- Carries and drives one wheel of a 0.8 kg race car. Datum: its outer end, where the wheel's retaining washers seat; distances run inward.
- Wheel hub: 4.05 mm bore, from 0.05 to 11.35 mm. A slot 1.6 mm wide and 1.5 mm deep crosses its inner face to take the drive.
- Two ball bearings, 4 mm bore, at 12 to 15 mm and 24.2 to 27.2 mm.
- Drive gear: 4.05 mm bore, from 27.3 to 34.6 mm, with a 1.5 mm cross hole at 29.65 mm. From 35.5 mm on, another gear's teeth pass 2.6 mm from the axis.
- Load: 8 N upward at 3 mm, and 8 N sideways at the tyre's tread, 27 mm from the axis. Torque 0.052 N m at stall.
- The wheel must come off with a screwdriver.
- Two a year.

The bearings set a 4 mm shaft. I turn it from 303 stainless and grind the diameter, so the inner rings push on without play. It is 34.5 mm long, just inside the gear's end face and 1 mm short of the next gear.

Torque enters and leaves through 1.5 mm spring pins. One cross hole is at 29.65 mm for the gear; the other is at 10.6 mm, where its pin fills the hub's slot. The outer end is tapped M2.5, 6 mm deep, for the wheel screw. Its 7.4 mm drilling and point stop about 1.8 mm before the cross hole, so the two do not meet.

That cross hole is the weakest section. The loads add to 8 × 7.6 + 8 × 27 = 277 N mm there, and in the worst position the drilled section has about 2.7 mm³ of modulus. That gives about 100 MPa, less than half of yield. But the axle turns, so this stress reverses with each turn, and the hole's edge about doubles it, to 200 MPa. The fatigue limit of 303 is about 240 MPa, so the axle holds with little to spare, even with the whole car's weight on one wheel. Chamfers of 0.3 mm lead the bearings on.

The model, in CadQuery:

```python
"""Front axle."""

from math import radians, tan
import cadquery as cq

PITCH = {2: 0.4, 2.5: 0.45, 3: 0.5}
POINT_ANGLE = 118
LEAD_IN = 0.3
WHEEL_OFFSET = 4.5  # kingpin to the wheel's inner face
HUB_FACE = 4.2
HUB_PLAY = 0.05
WEB_IN = 15.5
AXLE_D, PIN_D = 4, 1.5
AXLE_TIP = WHEEL_OFFSET + WEB_IN + HUB_PLAY  # from the kingpin outward; the wheel screw seats its washers on the tip, clear of the hub
WHEEL_PIN_AT = WEB_IN + HUB_PLAY - HUB_FACE - PIN_D / 2  # from the axle's tip
AXLE_TAP, AXLE_DRILL = 6, 7.4
FRONT_AXLE_L = 34.5
FLANGE_T, END_FLOAT = 0.6, 0.1
NOSE_L = 0.5
KNUCKLE_IN = 6.5
GEAR_HUB_L = 3.8
WHEEL_GEAR_Y = KNUCKLE_IN + FLANGE_T + END_FLOAT
GEAR_PIN_AT = NOSE_L + GEAR_HUB_L / 2


def tapped(d, tap_depth, depth):
    """A blind hole with its drill point, up from the origin; the thread is drawn at its major diameter."""
    r = (d - PITCH[d]) / 2
    return (
        cq.Workplane("XZ")
        .polyline([
            (0, 0),
            (d / 2, 0),
            (d / 2, tap_depth),
            (r, tap_depth),
            (r, depth),
            (0, depth + r / tan(radians(POINT_ANGLE / 2))),
        ])
        .close()
        .revolve(360, (0, 0), (0, 1))
    )


FRONT_AXLE_PINS = (WHEEL_PIN_AT, AXLE_TIP + WHEEL_GEAR_Y + GEAR_PIN_AT)

shaft = (
    cq.Workplane("XY")
    .circle(AXLE_D / 2)
    .extrude(FRONT_AXLE_L)
    .faces("<Z or >Z")
    .edges()
    .chamfer(LEAD_IN)
)
pin_holes = (
    cq.Workplane("YZ")
    .pushPoints([(0, z) for z in FRONT_AXLE_PINS])
    .circle(PIN_D / 2)
    .extrude(AXLE_D, both=True)
)

result = shaft.cut(tapped(2.5, AXLE_TAP, AXLE_DRILL)).cut(pin_holes)
```
